This tube is the body of a short surgical scope. It carries a lens at its tip, and a zoom lens looks down its empty bore.

- Datum: the tail end. The tip is 146 mm away.
- Tail: soldered into a hub with a 10.1 mm bore, 8 mm deep.
- Tip: a sapphire lens, 8.6 mm across and 2.6 mm thick, soldered in flush. The view needs 8 mm of clear bore behind it, without glare.
- The scope slides tip first into a sleeve with a 10.2 mm bore. An O-ring there, 14.5 mm from the tail when home, has a fitted bore of 9.4 mm and must not be cut.
- A knob's 2.3 mm point, 11 mm from the tail, holds the sleeve on. It must leave no burr that reaches the O-ring.
- Side load: up to 9 N, 51 mm from the tail.
- Steam at 134 °C. Five a year.

The 10.1 mm hub and the 8 mm view leave a 1 mm wall, so I start from drawn 10 x 8 mm tube in 316 stainless and only turn its details.

The O-ring shapes the tip. A 15° cone, 1.5 mm long, brings it down to 9.2 mm, which enters the 9.4 mm ring freely and then spreads it. A 2 mm blend where the cone meets the full diameter leaves no edge there to cut the rubber. The rim of the tip itself is rounded to a 0.1 mm radius. The tube's 0.1 mm of side play in the sleeve lets this rim touch the ring, and it stands 3 mm out of the sleeve inside the patient, so a sharp edge there could cut either. The radius leaves a flat 0.17 mm wide round the lens seat. The lens seat is 8.7 mm across, which gives the solder 0.05 mm all round and ends on a shoulder. The price is a tip wall of only 0.25 mm, so the tube needs care in handling.

For the knob there is a groove 9.3 mm across and 2.5 mm wide, with 45° flanks that end short of the ring. Any mark stays below the surface. The 9 N load bends this section with about 10 MPa. The tail has a short lead-in for the hub. The bore is blackened, the outside polished.

The part in OpenSCAD (millimetres):

```openscad
/* Scope tube. Its tip is narrower than the gas seal's bore, and a blended cone spreads the seal.
Its bore is blackened against glare. The sapphire lens is soldered on a shoulder, flush with the tip.
The tail end lies at z = 1 and the tip at z = -145 */

$fn = 96;

RING_SEAT = 10;
SCOPE_D = 10;
SCOPE_BORE = 8;
SCOPE_L = 155;
CUP_L = 14;
HUB_T = 3;
HUB_SOCKET = 8;
SOLDER_GAP = 0.1;
TIP_LENS_D = 8.6;
TIP_LENS_T = 2.6;
HUB_FRONT = RING_SEAT - CUP_L - HUB_T;
SCOPE_TIP = RING_SEAT - SCOPE_L;
SCOPE_END = HUB_FRONT + HUB_SOCKET;
SLEEVE_KNOB_Z = HUB_FRONT - 3;
// takes the tip of the sleeve's knob between 45 degree flanks
SCOPE_GROOVE_D = 9.3;
SCOPE_GROOVE_W = 2.5;
// the scope tube's lead-ins: its tip into that O-ring, to ISO 3601-2, and its tail into the hub
SCOPE_LEAD_SLOPE = 15;
TIP_LEAD_L = 1.5;
TIP_LEAD_BLEND = 2;
TAIL_LEAD_L = 0.6;
TIP_RIM_R = 0.1;  // rounds the tip's outer rim, which can touch the O-ring and the patient

shoulder = SCOPE_TIP + TIP_LENS_T;
low = SLEEVE_KNOB_Z - SCOPE_GROOVE_W / 2;
high = SLEEVE_KNOB_Z + SCOPE_GROOVE_W / 2;
lead_end = SCOPE_TIP + TIP_LEAD_L;
flank = (SCOPE_D - SCOPE_GROOVE_D) / 2;
tip_d = SCOPE_D - 2 * TIP_LEAD_L * tan(SCOPE_LEAD_SLOPE);
tail_d = SCOPE_D - 2 * TAIL_LEAD_L * tan(SCOPE_LEAD_SLOPE);

// Points of an arc about centre c, from angle a to angle b
function arc(c, r, a, b, steps = 8) =
    [for (i = [0 : steps]) let (t = a + (b - a) * i / steps) c + r * [cos(t), sin(t)]];

// Half section: x is the radius and y is the height along the tube
module half_section() {
    rim_centre = [tip_d / 2 - TIP_RIM_R * tan((90 - SCOPE_LEAD_SLOPE) / 2), SCOPE_TIP + TIP_RIM_R];
    blend_centre = [SCOPE_D / 2 - TIP_LEAD_BLEND, lead_end + TIP_LEAD_BLEND * tan(SCOPE_LEAD_SLOPE / 2)];
    lens_r = (TIP_LENS_D + SOLDER_GAP) / 2;

    polygon(concat(
        arc(rim_centre, TIP_RIM_R, -90, -SCOPE_LEAD_SLOPE),
        arc(blend_centre, TIP_LEAD_BLEND, -SCOPE_LEAD_SLOPE, 0),
        [
            // groove
            [SCOPE_D / 2, low - flank],
            [SCOPE_GROOVE_D / 2, low],
            [SCOPE_GROOVE_D / 2, high],
            [SCOPE_D / 2, high + flank],
            // tail
            [SCOPE_D / 2, SCOPE_END - TAIL_LEAD_L],
            [tail_d / 2, SCOPE_END],
            // bore and lens seat
            [SCOPE_BORE / 2, SCOPE_END],
            [SCOPE_BORE / 2, shoulder],
            [lens_r, shoulder],
            [lens_r, SCOPE_TIP]
        ]
    ));
}

rotate_extrude()
    half_section();
```
